In a hardness tester's head this disc carries two objectives and a diamond, and brings each over one point within 0.05 mm; 400 are needed a year. From its axis and underside: a nosepiece hangs below on four M4 screws at (±27, ±33) and a 4 mm dowel at (40, 16); 12 mm beams pass at (0, ±33), above 28 mm lens cells that rise 4.5 mm and shift 0.5; a 6 mm indenter cap passes at (−33, 0), and its 11 mm foot stops underneath; two mirror holders stand on top, each on M2.5 screws at x ±12.5 and 4 mm dowels at x ±17.5, y ±21.3. A spindle with a 12.52 mm seat clamps the disc to a 12 x 24 bearing's inner ring 11.5 mm up, a 5 mm ball at radius 50 presses down with 11 N at three stations 90° apart and with up to 21 N between them, and a fixed 14 mm post right above the ball must end the turn 2° beyond the outer ones.

The ball crosses this face at every change of station, so the disc is 42CrMo4: turned from a slug, milled from one zero, nitrided and blackened. Each station has a radial 120° vee. The ball touches both flanks and leaves no play.

The disc is 110 mm across, which carries the vees past the ball's 50 mm radius, and 8 mm thick. The cells' recesses, 29 mm wide and 5 deep, leave 3 mm above them, and 2.1 mm where a vee, 0.9 deep, overlaps one. A hub 15.5 mm across rises 3.5 mm and touches only the bearing's inner ring. The bore is 12.5 mm, a 0.02 mm press on the spindle.

The indenter's hole is 8 mm: it clears the cap and stops the foot. Two pressed 4 mm pins meet the post. They stand 12.3° from it at the end stations, of which 10.3° is the two radii and 2° the overrun.

The part in build123d (millimetres):

```python
"""Turret disc. Three stations at 90 degrees, with their detent vees"""

import math
from build123d import *

UP = (0, 0, 1)
SIDES = (-1, 1)
ORIGIN = (0, 0, 0)


def sin(degrees):
    return math.sin(math.radians(degrees))


def cos(degrees):
    return math.cos(math.radians(degrees))


def tan(degrees):
    return math.tan(math.radians(degrees))


def ring(radius, angles, z=0.0, x=0.0, y=0.0):
    """Points on a circle about the z axis, or about (x, y)."""
    return [(x + radius * cos(a), y + radius * sin(a), z) for a in angles]


TURRET_Y = STATION_R = 33
DISC_D = 110
DISC_T = 8
DISC_HUB = 3.5
LENS_STATIONS, INDENTER_STATION = (270, 90), 180  # 40x, 10x
NOSEPIECE_SCREWS = [(s * 27, t * 33, 0) for s in SIDES for t in SIDES]
NOSEPIECE_DOWEL = (40, 16, 0)
CELL_D = 28
CELL_NUT = 4.5
CELL_TRAVEL = 0.5
RACE_D = 15.5
DISC_BORE = 12.5
DETENT_R = 50
TURRET_PIN = 4
OVERRUN = 2
DETENT_BALL, DETENT_VEE, DETENT_DROP, DETENT_VEE_START, DETENT_STATIONS = 5, 120, 0.5, 47, (90, 0, -90)  # the ball drops into a radial vee, and bears on both its flanks
DETENT_VEE_DEPTH = DETENT_BALL / 2 * (1 / sin(DETENT_VEE / 2) - 1) + DETENT_DROP
POST_D = 14
STOP_ANGLE = 2 * math.degrees(math.asin((POST_D + TURRET_PIN) / 4 / DETENT_R)) + OVERRUN
TURRET_PINS = ring(DETENT_R, (90 + STOP_ANGLE, 270 - STOP_ANGLE))
HOLDER_SCREWS, HOLDER_DOWELS = ([(s * x, 11.7) for s in SIDES] for x in (12.5, 17.5))
CAP_HOLE = 8
BEAM_D = 12
GRIP = 0.02  # a press fit's interference
LOW = (Align.CENTER, Align.CENTER, Align.MIN)


def at(point, way=UP, x=None):
    """The place at a point, with its z axis along way."""
    return Plane(point, x_dir=x, z_dir=way).location


def level(points, z):
    return [(p[0], p[1], z) for p in points]


def outline(points):
    """A sketch through corners (u, v), or (u, v, radius) where they are rounded."""
    with BuildSketch() as sketch:
        Polygon(*[p[:2] for p in points], align=None)
        for u, v, radius in (p for p in points if len(p) > 2 and p[2]):
            fillet(sketch.vertices().sort_by_distance((u, v, 0))[0], radius)
    return sketch.sketch


def turned(profile):
    """Adds a profile of (r, z) corners, revolved about z."""
    revolve(Plane.XZ * outline(profile), Axis.Z)


def boss(d, length, points=(ORIGIN,), way=UP, mode=Mode.ADD):
    with Locations(*[at(p, way) for p in points]):
        Cylinder(d / 2, length, align=LOW, mode=mode)


def drill(d, depth, points=(ORIGIN,), way=UP):
    boss(d, depth, points, way, Mode.SUBTRACT)


def ream(d, depth, points=(ORIGIN,), way=UP):
    """Holes that a dowel or bush is pressed into."""
    drill(d - GRIP, depth, points, way)


def on(place, *point):
    """A point of a module's frame, in the frame that the module stands in."""
    return tuple((place * Pos(*point)).position)


LENS_SEATS = ring(STATION_R, LENS_STATIONS)
INDENTER_SEAT = ring(STATION_R, [INDENTER_STATION])[0]
HOLDERS = [Rot(0, 0, a - 270) * Pos(0, -STATION_R, DISC_T) for a in LENS_STATIONS]
DISC_TAPS = {2.5: [on(h, x, y, 0) for h in HOLDERS for x, y in HOLDER_SCREWS], 4: NOSEPIECE_SCREWS}
DISC_DOWELS = [on(h, x, y, 0) for h in HOLDERS for x, y in HOLDER_DOWELS] + [NOSEPIECE_DOWEL]
CELL_ROOM = CELL_D + 2 * CELL_TRAVEL

r, bore, race, top, lip = DISC_D / 2, DISC_BORE / 2, RACE_D / 2, DISC_T + DISC_HUB, DETENT_VEE_DEPTH * tan(DETENT_VEE / 2)
vee, half = (Plane.YZ.offset(DETENT_VEE_START) * outline([(0, DISC_T - DETENT_VEE_DEPTH), (lip, DISC_T), (y, DISC_T)]) for y in (-lip, 0))
with BuildPart() as part:
    turned([(bore, 0), (r - 0.5, 0), (r, 0.5), (r, DISC_T - 0.5), (r - 0.5, DISC_T), (race, DISC_T, 0.5), (race, top), (bore, top)])
    drill(CELL_ROOM, CELL_NUT + 0.5, LENS_SEATS)
    drill(BEAM_D, DISC_T, LENS_SEATS)
    drill(CAP_HOLE, DISC_T, [INDENTER_SEAT])
    for d, points in DISC_TAPS.items():
        drill(d, DISC_T, level(points, 0))
    ream(TURRET_PIN, DISC_T, TURRET_PINS + level(DISC_DOWELS, 0))
    for angle in DETENT_STATIONS:
        extrude(Rot(0, 0, angle) * vee, r - DETENT_VEE_START, dir=ring(1, [angle])[0], mode=Mode.SUBTRACT)
        revolve(Rot(0, 0, angle) * half, Axis(ring(DETENT_VEE_START, [angle])[0], UP), 180, mode=Mode.SUBTRACT)

result = part.part
```
